One a year of this toothed pusher drives the lowest domino, 7 mm thick, out of a stack with 1.5 N; a stalled servo can raise that to 7 N. Its pinion has 24 teeth of module 2, a 20° pressure angle and a 75 mm stroke. Measure along the stroke from the pinion's axis and across from the pitch line, away from the pinion. Withdrawn, the nose rests 29.5 mm behind the axis, inside the stack's front wall; at full stroke it is 105 mm behind. Guides form a channel 3.4 mm high, from -2.2 to +10.7 mm across. Their holding-down arm lies 26 to 40 mm ahead of the axis and must always cover the rack. With the rack withdrawn, the magazine lifts off past its nose through a floor notch 2.5 mm deep, from -3.6 to +8.6 mm across. Indoor use.

Length follows from the far end of the stroke. With the nose 105 mm behind the axis, the tail must still lie under the arm, 40 mm ahead: 145 mm at least. I make it 154 mm.

It is cut by laser from 3 mm MDF, which leaves 0.4 mm of height in the channel. The body runs from -2 to +10.5 mm across, so side play is also 0.4 mm, and 8 mm of solid sheet remains behind the tooth roots, or about 7 mm at the first one. At 7 N a tooth root sees only a few N/mm².

The back narrows over the last 24 mm to +7 mm at the nose. At full width it would catch the magazine's floor, whose notch ends at +8.6 mm. The first 14.5 mm are left without teeth, for a solid pushing face, and a 1 mm chamfer on the toothed corner leads the nose into the wall's opening.

The model, in build123d:

```python
"""Rack. x from the nose, y from the pitch line; one gap faces the pinion's axis."""

from math import pi, radians, tan
from build123d import *

T = 3  # MDF sheet
MODULE = 2
PRESSURE = 20
BACKLASH = 0.3
PITCH = pi * MODULE
SERVO_X = 156
RACK_X, RACK_L, RACK_BACK, RACK_NOSE = 70, 154, 10.5, 12
RACK_TIP, RACK_TAPER = 7, 24  # the back narrows to the nose

slope, half = tan(radians(PRESSURE)), (PITCH + BACKLASH) / 4
first = RACK_NOSE + (SERVO_X - RACK_X - RACK_NOSE) % PITCH
count = int((RACK_L - first - half) / PITCH) + 1
mouth, floor = half + MODULE * slope, half - 1.25 * MODULE * slope
with BuildPart() as rack:
    with BuildSketch() as outline:
        Polygon((0, -MODULE), (RACK_L, -MODULE), (RACK_L, RACK_BACK), (RACK_TAPER, RACK_BACK), (0, RACK_TIP), align=None)
        chamfer(outline.vertices().sort_by_distance((0, -MODULE, 0))[0], 1)  # lead-in to the tower's window
        with Locations(*((first + k * PITCH, 0) for k in range(count))):
            Polygon((-mouth, -MODULE), (mouth, -MODULE), (floor, 1.25 * MODULE), (-floor, 1.25 * MODULE), align=None, mode=Mode.SUBTRACT)
    extrude(amount=T)

result = rack.part
```
